A pipette's steel piston, Ø4 × 43.5 mm, needs a head that links it to the return spring and to the push rod. Heights count from the piston's lower end, at rest.

- The piston has a groove from 40 to 41.5 mm, down to Ø3.4 mm.
- The rod's flat head, Ø4.5 mm, rests on the cap at 45 mm and pushes it down by 19.92 mm. It isn't attached.
- The spring is Ø9 mm outside and Ø7.8 mm inside, 65 mm long when free, with 0.128 N/mm. It stands at 6.5 mm. At rest it must push with 4 N, twice the estimated drag of a dry seal, and it mustn't buckle.
- A fixed bush inside the spring ends at 13 mm.
- The barrel round the cap narrows to Ø10.1 mm at the end of the travel.
- When the rod is absent, two retainer feet at 43 mm, 7.9 mm apart, must stop the cap.
- Autoclave, 121 °C. 20,000 a year.

This cap is a spring seat, a pushing face and a catch in one, all inside a Ø10.1 mm barrel. Moulding it in PVDF straight round the piston fills the steel's groove, so it holds without glue and stands the autoclave.

- **Flange:** Ø9.1 × 1.5 mm, with its underside at 40.5 mm. That leaves the spring 34 mm long: (65 − 34) × 0.128 = 4.0 N. The flange overlaps each retainer foot by 0.6 mm, and clears it by 1 mm in use.
- **Spigot:** below the flange, 6.5 mm of Ø7.4 mm, slightly tapered, keeps the spring straight, with 0.2 mm a side. Its rounded end finds the coils. At full travel it stops 1.1 mm above the bush; a spigot 1.5 mm longer would hit it.
- **Boss:** Ø6.2 mm, rising between the retainer's feet to meet the rod. It leaves 1.5 mm of plastic above the piston's end.

CAD program (FreeCAD, mm):

```python
"""Piston cap. The spring flange, moulded on the piston.

Z = 0 is the flange's underside, 40.5 mm above the piston's lower end.
CAP_Z, PISTON_Z and ROD_Z count from the end of the pipette's tip cone, 96 mm below the piston's lower end.
"""

import math

import FreeCAD as App
import Part
from FreeCAD import Vector

PISTON_R = 2
KEY_W = 1.5
FLANGE_R, FLANGE_T, SPRING_SPIGOT_R, SPRING_SPIGOT_L, CAP_Z = 4.55, 1.5, 3.7, 6.5, 136.5
PISTON_Z, PISTON_L, PISTON_LEAD, PISTON_EDGE = 96, 43.5, (0.4, 1), 0.3
PISTON_KEY_Z, PISTON_KEY_R = 40, 1.7
ROD_Z = 141


def outline(*corners):
    """A closed face in XZ through corners (u, v) or, rounded, (u, v, radius)."""
    points = [Vector(corner[0], 0, corner[1]) for corner in corners]
    bends = []
    for i, corner in enumerate(corners):
        point = points[i]
        if len(corner) == 3:
            radius = corner[2]
            back = (points[i - 1] - point).normalize()
            ahead = (points[(i + 1) % len(points)] - point).normalize()
            half = back.getAngle(ahead) / 2
            reach = radius / math.tan(half)
            middle = (back + ahead).normalize() * (radius / math.sin(half) - radius)
            bends.append((point + back * reach, point + middle, point + ahead * reach))
        else:
            bends.append((point,))

    edges = []
    for i, bend in enumerate(bends):
        edges.append(Part.LineSegment(bends[i - 1][-1], bend[0]).toShape())
        if len(bend) == 3:
            edges.append(Part.Arc(*bend).toShape())
    return Part.Face(Part.Wire(edges))


def make_piston():
    """A ground pin with a lead-in for the seal and a groove that keys its cap."""
    profile = outline((0, 0), (PISTON_R - PISTON_LEAD[0], 0), (PISTON_R, PISTON_LEAD[1]), (PISTON_R, PISTON_L - PISTON_EDGE), (PISTON_R - PISTON_EDGE, PISTON_L), (0, PISTON_L))
    piston = profile.revolve(Vector(0, 0, 0), Vector(0, 0, 1), 360)
    key = Vector(0, 0, PISTON_KEY_Z)
    piston = piston.cut(Part.makeCylinder(PISTON_R, KEY_W, key))
    return piston.fuse(Part.makeCylinder(PISTON_KEY_R, KEY_W, key)).removeSplitter()


top = ROD_Z - CAP_Z
profile = outline((0, -SPRING_SPIGOT_L), (SPRING_SPIGOT_R - 0.1, -SPRING_SPIGOT_L, 0.6), (SPRING_SPIGOT_R, 0), (FLANGE_R, 0), (FLANGE_R, FLANGE_T),
                  (3.1, FLANGE_T, 0.3), (3, top, 0.4), (0, top))
cap = profile.revolve(Vector(0, 0, 0), Vector(0, 0, 1), 360)
cap = cap.cut(make_piston().translated(Vector(0, 0, PISTON_Z - CAP_Z)))

result = cap.removeSplitter()
Part.show(result)
```
